Design the body of the wheel that drives a pallet shuttle, 400 a year; it carries up to 4.4 kN and up to 85 Nm, and a polyurethane tyre 140 mm across, 35 mm wide and 8 mm thick is moulded onto it. It is held on a 30 mm shaft end by a keyless locking ring, 30 x 55 mm, 20 mm long and rated at 500 Nm, tightened from outside by M6 screws. Taking the face of the neighbouring sprocket as zero, the wheel bears on that face, the locking ring lies from 3 to 23 mm and the tyre from 7 to 42 mm, while a chain on the sprocket reaches 5 mm outward and comes in to a diameter of 65 mm.

The chain runs between sprocket and tyre, so the wheel can touch the sprocket only with a narrow hub. I make that hub 62 mm across and 7 mm long, which passes inside the chain.

The bore is a plain 55 mm. The locking ring holds by pressure, rated at 500 Nm against the 85 Nm asked, so no keyway is needed. Sixteen of its 20 mm lie under the solid web; the short hub behind has a wall of only 3.5 mm.

The outer face is dished 19 mm deep, which sinks the ring's screw heads inside the wheel and leaves a rim about 6 mm thick near its edge. Two grooves, 4 mm wide and 2 mm deep, key the tyre against creeping sideways. They do nothing against turning, though 85 Nm pulls on the tyre there with 1.4 kN. So a straight knurl runs across the rim, 0.4 mm deep with a pitch of 1.6 mm, and the tyre is bonded to it as well, for which the rim is blasted and primed.

It is turned from C45, with rim and bore in one chucking so that they run true.

The part in CadQuery (millimetres):

```python
"""Drive wheel. Z runs outward along the axle; the sprocket's face, the brief's zero, lies at Z 33."""

import math

import cadquery as cq

RIM_D = 124
WHEEL_W = 35
HUB_AT, DISH_AT, FACE_AT = 33, 56, 75  # on Z: the sprocket's face, the floor of the dish and the outer face
HUB_D = 62
RIM_GROOVE_INS, RIM_GROOVE_W, RIM_GROOVE_H = (8, 23), 4, 2  # key the tyre to its rim sideways
RIM_KNURL, KNURL_COUNT = 0.4, 244  # depth and number of the knurl's notches, which key the tyre against turning; it is bonded as well
LOCK_D = 55


def turn(profile):
    """Revolves (radius, height) points about Z."""
    return cq.Workplane("XZ").polyline(profile).close().revolve(360, (0, 0, 0), (0, 1, 0))


TYRE_BACK = FACE_AT - WHEEL_W
RIM_GROOVES = [(TYRE_BACK + start, TYRE_BACK + start + RIM_GROOVE_W) for start in RIM_GROOVE_INS]


def rim():
    r, root = RIM_D / 2, RIM_D / 2 - RIM_GROOVE_H
    grooves = [point for z0, z1 in RIM_GROOVES for point in ((r, z0), (root, z0), (root, z1), (r, z1))]
    return [(r, TYRE_BACK), *grooves, (r, FACE_AT)]


def wheel_outside():
    return [(HUB_D / 2 - 0.5, HUB_AT), (HUB_D / 2, HUB_AT + 0.5), (HUB_D / 2, TYRE_BACK), *rim()]


def wheel_inside(bore):
    """The dish and the bore, from the rim inward."""
    r = RIM_D / 2
    return [(r - 5, FACE_AT), (r - 6, FACE_AT - 1), (r - 9, DISH_AT + 6), (r - 15, DISH_AT + 4), (r - 18, DISH_AT),
            (bore / 2 + 0.5, DISH_AT), (bore / 2, DISH_AT - 0.5), (bore / 2, HUB_AT + 1), (bore / 2 + 1, HUB_AT)]


def knurl():
    """A star whose notches cut into the rim. Its points reach past the rim, so the crests between the notches stay flat."""
    corners = []
    for k in range(2 * KNURL_COUNT):
        r = RIM_D / 2 + (RIM_KNURL if k % 2 else -RIM_KNURL)
        angle = math.pi * k / KNURL_COUNT
        corners.append((r * math.cos(angle), r * math.sin(angle)))
    return cq.Workplane("XY").polyline(corners).close()


wheel = turn(wheel_outside() + wheel_inside(LOCK_D))
wheel = wheel.intersect(knurl().extrude(FACE_AT + 1))

result = wheel
```
